Just above the knee, a brace's cuff is closed by two thin half shells that lap behind the leg. This is the half on the inner side. Datum: leg's middle plane, level with the side upright; x forward, y toward the other leg, z up, mm.
- It lies flat on a plate at y=81.5, with M3 screws at x=±12.1, z=±18.6.
- Behind the leg it slides inside the other half, whose inner face is at x=-72.5 and starts to curve forward at y=-23.5. The halves close up or open by 15 from here.
- At the front it carries a flat strap loop on two 4 mm rivets, at z=-14 and 8. The strap pulls with 120 N across the thigh.
- A 6 mm pad lines it. Thighs are 135 to 160 wide.
- It must flex for putting on.
- Sweat, disinfectant; 120 a year.

The shell should bend with the leg yet spread the strap's pull. ABS sheet of 1.5 mm does both. It is cut flat with its holes, then bent hot over a simple form, as every bend runs one way.

From the front it has an 18 mm flat, a 30° bend, a 40 mm flat on the side plate, a quarter turn, and 33.5 mm straight across the back. The front flat seats the loop, with the rivets 11 mm from the edge. Each rivet bears with 60/(4 x 1.5) = 10 MPa.

The straight back ends at y = -8.5. Closed up by 15 mm, it just reaches the point where the other half starts to curve, so it never has to follow that bend. Its outer face matches the other half's inner one.

The shell is 52 mm high, which leaves 5.7 mm from the screw holes' edges to its own. Corners are rounded to 5 mm, so they can't dig in.

CAD program (CadQuery, mm):

```python
"""Inner lower thigh shell."""

import math
import cadquery as cq

WIDTH_STEP, WIDTH_STEPS = 7.5, 2  # the width changes in steps of 7.5 mm, two each way from here
WIDTH_OUT = WIDTH_STEPS * WIDTH_STEP
PLATE_SCREWS = (-12.1, 12.1, 44)
PLATE_SCREW_Y = 18.6
PLATE_HOLES = [(x, y) for x in PLATE_SCREWS for y in (-PLATE_SCREW_Y, PLATE_SCREW_Y)]
SHELL_T = 1.5
SHELL_H = 52
SHELL_R = 5
FLAT_REAR, FLAT_FRONT = -16, 24  # the flat sides that lie on the block plates
LOOP_ANGLE, LOOP_FLAT = 30, 18
LOOP_RIVET = 7
RIVET_Z, RIVET_HOLE = 11, 4.2
SIDE, REAR, FRONT, STRAP_Z = 81.5, 74, 89, -3
CLEAR = {3: 3.4, 4: 4.2, 5: 5.2}


def polar(centre, r, degrees):
    angle = math.radians(degrees)
    return (centre[0] + r * math.cos(angle), centre[1] + r * math.sin(angle))


# The outside radii of the two corners; the back is set in to slide under the outer half
front = FRONT + SHELL_T - FLAT_FRONT
rear = REAR + FLAT_REAR - SHELL_T
front_centre = (FLAT_FRONT, SIDE - front)
rear_centre = (FLAT_REAR, SIDE - rear)

# The inner half ends straight across the back, with room to close up
end_y = REAR + FLAT_REAR - SIDE + WIDTH_OUT

loop_bearing = 90 - LOOP_ANGLE
outer_bend = polar(front_centre, front, loop_bearing)
inner_bend = polar(front_centre, front - SHELL_T, loop_bearing)

shell = (
    cq.Workplane("XY")
    .moveTo(*polar(outer_bend, LOOP_FLAT, -LOOP_ANGLE))
    .lineTo(*outer_bend)
    .threePointArc(polar(front_centre, front, 90 - LOOP_ANGLE / 2), (FLAT_FRONT, SIDE))
    .lineTo(FLAT_REAR, SIDE)
    .threePointArc(polar(rear_centre, rear, 135), (FLAT_REAR - rear, rear_centre[1]))
    .lineTo(FLAT_REAR - rear, end_y)
    .lineTo(FLAT_REAR - rear + SHELL_T, end_y)
    .lineTo(FLAT_REAR - rear + SHELL_T, rear_centre[1])
    .threePointArc(polar(rear_centre, rear - SHELL_T, 135), (FLAT_REAR, SIDE - SHELL_T))
    .lineTo(FLAT_FRONT, SIDE - SHELL_T)
    .threePointArc(polar(front_centre, front - SHELL_T, 90 - LOOP_ANGLE / 2), inner_bend)
    .lineTo(*polar(inner_bend, LOOP_FLAT, -LOOP_ANGLE))
    .close()
    .extrude(SHELL_H / 2, both=True)
)

# Round the four corners, on the short edges through the sheet
shell = shell.edges().filter(lambda e: e.Length() < 1.1 * SHELL_T).fillet(SHELL_R)

# The four round the upright hold the shell as well as the plate
screws = (
    cq.Workplane("XZ", origin=(0, SIDE - SHELL_T, 0))
    .pushPoints(PLATE_HOLES[:4])
    .circle(CLEAR[3] / 2)
    .extrude(2 * SHELL_T, both=True)
)

# The two rivets of the loop
rivet_x, rivet_y = polar(outer_bend, LOOP_RIVET, -LOOP_ANGLE)
rivet_plane = cq.Plane(
    origin=(rivet_x, rivet_y, STRAP_Z),
    xDir=(*polar((0, 0), 1, 180 - LOOP_ANGLE), 0),
    normal=(*polar((0, 0), 1, loop_bearing), 0),
)
rivets = (
    cq.Workplane(rivet_plane)
    .pushPoints([(0, -RIVET_Z), (0, RIVET_Z)])
    .circle(RIVET_HOLE / 2)
    .extrude(4 * SHELL_T, both=True)
)

result = shell.cut(screws).cut(rivets)
```
